A spray head turns on top of a platform, and its bearings need a housing. Datum: the pan axis at the platform's top face, up positive.

The platform is 3 mm sheet with a 72.4 mm hole and four 5.5 mm holes on an 88 mm circle.

From the top down, the housing takes a 22 × 30 × 5 lip seal, two 17 × 40 × 12 angular contact bearings and a 6 mm spacer ring. A motor plate with four 4.5 mm holes on a 39 mm square presses on the spacer from below. Plate and servo hang 78 mm down from there.

The spindle's 50 mm flange turns with its lower face at +18. A turntable covers all this; its skirt is 154 mm wide inside.

The head weighs about 40 N, up to 60 mm off the axis, and the servo reacts with 5 N m, at its peak with 10 N m. Disinfectant drips all round. We build 50 a year.

Every seat is round and on one axis, so this is a lathe part: 6061-T6, with both seats and the flange turned in one chucking and only the threads made on a mill. It is anodised black.

Seal, bearings and spacer need 35 mm of length. I sink the body through the platform, from +17 to −18. The top then clears the spindle's flange by 1 mm, and the servo hangs under the platform, sheltered from drips. Standing wholly on the platform, the housing would lift the spray head by another 18 mm.

An 8 mm flange, 104 mm across, rests on the platform inside the skirt. Four M5 threads run through it, so the screws come from below and no heads stand in the wet.

The body is 72 mm in diameter. That leaves about 6 mm of metal outside the four M4 threads for the motor plate, and fits the platform's hole with 0.4 mm of play. The 2.4 N m from the head's offset is little for bearings of this size.

The part in build123d (millimetres):

```python
"""Pan housing, drawn upside down: z = 0 is its top face, 17 mm above the platform's, and z runs downward."""

import math
from build123d import *

PITCH = {3: 0.5, 4: 0.7, 5: 0.8, 6: 1, 8: 1.25}
LEAD_IN = 0.5
HOUSING_H = 35
HEAD_LIFT = 8
HEAD_BEARING, HEAD_SEAL = (17, 40, 12), (22, 30, 5)  # two 7203 B back to back, whose load centres lie 36 apart
HEAD_BEARING_ZS = (HEAD_SEAL[2], HEAD_SEAL[2] + HEAD_BEARING[2])
MOTOR_PLATE_PITCH = 39
MOTOR_PLATE_THREAD = 11.5
PLATFORM_Z = 790
TABLE_Z = 824
TABLE_T = 9
PAN_FACE_Z = TABLE_Z - TABLE_T - HEAD_LIFT
PAN_BODY_D, PAN_FLANGE_D, PAN_FLANGE_T, PAN_PCD = 72, 104, 8, 88
CUT = Mode.SUBTRACT


def disc(d, z0, z1, mode=Mode.ADD):
    """A cylinder from z0 to z1 at each current location."""
    with Locations((0, 0, (z0 + z1) / 2)):
        Cylinder(d / 2, abs(z1 - z0), mode=mode)


def tapped(d, depth):
    """A blind tapped hole below each current location, drilled three pitches deeper."""
    disc(d, 0, -depth, CUT)
    disc(round(d - PITCH[d], 1), 0, -depth - 3 * PITCH[d], CUT)


def polar(radius, angle):
    return (radius * math.cos(math.radians(angle)), radius * math.sin(math.radians(angle)))


def circle_of(pcd, count=4, start=45, about=(0, 0)):
    return [(about[0] + x, about[1] + y) for x, y in (polar(pcd / 2, start + 360 * k / count) for k in range(count))]


def corners(pitch, about=(0, 0)):
    return [(about[0] + i * pitch[0] / 2, about[1] + j * pitch[1] / 2) for i in (-1, 1) for j in (-1, 1)]


def rims(builder, *wanted):
    """The circular edges about z with these diameters and heights."""
    return [e for e in builder.edges().filter_by(GeomType.CIRCLE) if any(abs(2 * e.radius - d) < 0.15 and (e.arc_center - Vector(0, 0, z)).length < 0.01 for d, z in wanted)]


PAN_SEAT = PAN_FACE_Z - PLATFORM_Z

with BuildPart() as housing:
    disc(PAN_BODY_D, 0, HOUSING_H)
    disc(PAN_FLANGE_D, PAN_SEAT - PAN_FLANGE_T, PAN_SEAT)
    Hole(HEAD_SEAL[1] / 2)  # H8 for the seal
    disc(HEAD_BEARING[1], HEAD_BEARING_ZS[0], HOUSING_H, CUT)  # H7 for two 7203 B
    chamfer(rims(housing, (HEAD_BEARING[1], HOUSING_H), (HEAD_SEAL[1], 0), (PAN_BODY_D, HOUSING_H), (PAN_BODY_D, 0)), LEAD_IN)
    with Locations(circle_of(PAN_PCD)):
        Hole(5 / 2)  # M5
    with Locations([(*p, HOUSING_H) for p in corners([MOTOR_PLATE_PITCH] * 2)]):
        tapped(4, MOTOR_PLATE_THREAD)

result = housing.part
```
